- The outer side wall of a hand-wound reel for 100 m of 2.4 mm control cable on a robot.
- Datum: the reel's axis. The drum is 80 mm across, with four M4 threads on a 33.5 mm radius. The full coil is 162 mm across.
- A fixed bar stands beside the reel; its surface is 92 mm from the axis.
- It carries a slip ring: body 22 mm across, flange 40 mm, two M3 screws 16 mm to each side of the axis. The cable's inner end must get from the coil to the slip ring on the outer side.
- It also carries the winding knob, held by an M4 screw from behind.
- Loads: winding by hand, and the coil's sideways push.
- Outdoors; 30 a year.

The coil and the neighbouring bar fix the diameter between them. At 176 mm the flange stands 7 mm above a full coil and clears the bar by 4 mm.

It is laser-cut from 3 mm 5052 sheet, with the M3 threads cut in a jig. The 22.4 mm centre hole takes the slip ring's body, and four 4.5 mm holes match the drum.

Six round windows of 34 mm, centred on a 62 mm radius, begin 5 mm outside the drum and leave 9 mm of rim. The cable's inner end passes out through one of them to the slip ring. They also show how much cable is left, and they save weight.

The knob's hole is at 74 mm radius, as far out as the rim comfortably allows, so winding takes little force. It lies between two windows, where the sheet is whole.

The model, in build123d:

```python
"""Reel outer flange."""

import math
from build123d import *

def polar(radius, angle):
    return radius * math.cos(math.radians(angle)), radius * math.sin(math.radians(angle))


def ring(radius, count, start=0):
    return [polar(radius, start + 360 * k / count) for k in range(count)]


def grid(firsts, seconds):
    return [(a, b) for a in firsts for b in seconds]


def both(half, middle=0):
    return middle - half, middle + half


CLEAR = {3: 3.4, 4: 4.5, 5: 5.5, 6: 6.6, 8: 9, 10: 11, 12: 13.5}
BOX_SHEET = 3
REEL_D = 176
REEL_SCREWS = ring(33.5, 4, 45)
REEL_WINDOWS = 62
REEL_WINDOW = 34
REEL_KNOB = polar(74, 90)
SLIP_SCREWS = grid(both(16), (0,))
X, Y, Z = Vector(1, 0, 0), Vector(0, 1, 0), Vector(0, 0, 1)
BELOW = (Align.CENTER, Align.CENTER, Align.MAX)
CUT = Mode.SUBTRACT


def on_z(z, spots):
    return [Vector(a, b, z) for a, b in spots]


def facing(point, out):
    """A place on a face, with its z pointing out of the face."""
    return Location(Plane(point, x_dir=Y if abs(out.X) > 0.9 else X, z_dir=out))


def drilled(points, out, d, deep):
    with Locations(*[facing(p, out) for p in points]):
        Cylinder(d / 2, deep, align=BELOW, mode=CUT)


def reel_flange(bore):
    with BuildSketch() as disc:
        Circle(REEL_D / 2)
        Circle(bore / 2, mode=CUT)
        with PolarLocations(REEL_WINDOWS, 6):
            Circle(REEL_WINDOW / 2, mode=CUT)
    extrude(disc.sketch, BOX_SHEET)
    drilled(on_z(0, REEL_SCREWS), -Z, CLEAR[4], BOX_SHEET)


with BuildPart() as flange:
    reel_flange(22.4)
    drilled(on_z(0, SLIP_SCREWS), -Z, 3, BOX_SHEET)
    drilled(on_z(0, [REEL_KNOB]), -Z, CLEAR[4], BOX_SHEET)

result = flange.part
```
